This part ends the turning range of a welding robot's vertical axis. It stands on the fixed pedestal. Radii are from that axis, heights from the floor.

- Seat: a flat at radius 156 mm in a pocket 110 mm wide, from height 513 up to 572, where a ring of radius 162 begins. Four M12 threads, 26 deep, lie 34 mm to either side at heights 527 and 557.
- A steel dog, 26 mm thick, comes round from either side. Its lower end is at height 604 and spans radii 220 to 238.
- Each side carries a bought buffer, 25 mm across and 10 high with an M6 × 10 stud, at radius 224, height 608.
- A switch cam sweeps radii 178 to 202 down to height 607 and must pass.
- The axis must turn 170° each way freely.
- Drive peak: 13 kN at the buffer. In a crash the dog bends at 31 kN; this part must outlast it.
- 300 a year.

The force arrives well above and outside the seat, so I make a foot with a post. The foot is 90 × 54 × 20 mm and takes the four screws. The post spans radii 208 to 240, which leaves 6 mm to the cam, and rises to height 622, so the dog meets it over 18 mm. Above the foot, everything inside radius 208 is cut away for ring and cam.

Ten degrees at radius 224 is 39 mm. Dog and buffer take 13 + 10, so half the post may be 16 at most; I use 12, a thickness of 24 mm. One M6 thread through it takes both studs.

The dog presses between heights 604 and 622, so its force acts at about 613, 44 mm above the post's root. At 13 kN the root sees 13,000 × 44 / (32 × 24² / 6) = 186 MPa. S355 in a block this thick yields at 315 MPa, so the post bends fully only at 315 × 4,608 / 44 = 33 kN, above the dog's 31.

The neck, which is also twisted, widens toward the foot with 10.5 mm corner radii. It is milled from one block: plan first, then the step. A weldment would put its seam at the highest stress.

CAD program (FreeCAD, mm):

```python
"""Stop block."""

import FreeCAD as App
import Part
from FreeCAD import Vector
import math

CLEARANCE = {3: 3.4, 4: 4.5, 5: 5.5, 6: 6.6, 8: 9, 10: 11, 12: 13.5, 16: 17.5}


def outline(corners, z):
    """A face through corners (x, y, radius), at height z."""
    edges = []
    arcs = []
    for i, (x, y, radius) in enumerate(corners):
        corner = Vector(x, y, z)
        before = Vector(*corners[i - 1][:2], z) - corner
        after = Vector(*corners[(i + 1) % len(corners)][:2], z) - corner
        half_angle = before.getAngle(after) / 2
        before.normalize()
        after.normalize()
        middle = before + after
        middle.normalize()
        setback = radius / math.tan(half_angle)
        arcs.append((
            corner + before * setback,
            corner + middle * (radius / math.sin(half_angle) - radius),
            corner + after * setback,
        ))
    for i, arc in enumerate(arcs):
        edges.append(Part.LineSegment(arcs[i - 1][2], arc[0]).toShape())
        edges.append(Part.Arc(*arc).toShape())
    return Part.Face(Part.Wire(edges))


def mirrored(half):
    """The corners of an outline that is symmetric about x, from those on its +y side."""
    return [*half, *((x, -y, radius) for x, y, radius in reversed(half))]


BASE_BUFFER = 25, 10, 6, 10  # diameter and height; thread and length of its stud
STOP_X = -156
STOP_Z = 542
STOP_SCREWS = 12, tuple((u, v) for u in (-34, 34) for v in (-15, 15))  # the thread, and the places on the face
STOP_POST, STOP_BLOCK_T, STOP_FOOT = (-208, -240, 622), 24, (90, 54, 20)  # the post's inner and outer face and its top; the foot's width, height and thickness
STOP_BUFFER_AT = -224, 608

(inner, outer, top), (wide, high, t) = STOP_POST, STOP_FOOT

plan = outline(mirrored([
    (STOP_X, wide / 2, 2),
    (STOP_X - t, wide / 2, 2),
    (STOP_X - t, 16, 10.5),
    (inner, STOP_BLOCK_T / 2, 40),
    (outer, STOP_BLOCK_T / 2, 3),
]), STOP_Z - high / 2)
block = plan.extrude(Vector(0, 0, top - STOP_Z + high / 2))

# Only the post stands above the foot
cuts = [Part.makeBox(wide, 2 * wide, top, Vector(inner, -wide, STOP_Z + high / 2))]

# Clearance holes through the foot
m, spots = STOP_SCREWS
for y, z in spots:
    cuts.append(Part.makeCylinder(CLEARANCE[m] / 2, t, Vector(STOP_X - t, y, STOP_Z + z), Vector(1, 0, 0)))

# Tapped hole for the buffer's stud
x, z = STOP_BUFFER_AT
cuts.append(Part.makeCylinder(BASE_BUFFER[2] / 2, STOP_BLOCK_T, Vector(x, -STOP_BLOCK_T / 2, z), Vector(0, 1, 0)))

result = block.cut(cuts).removeSplitter()
Part.show(result)
```
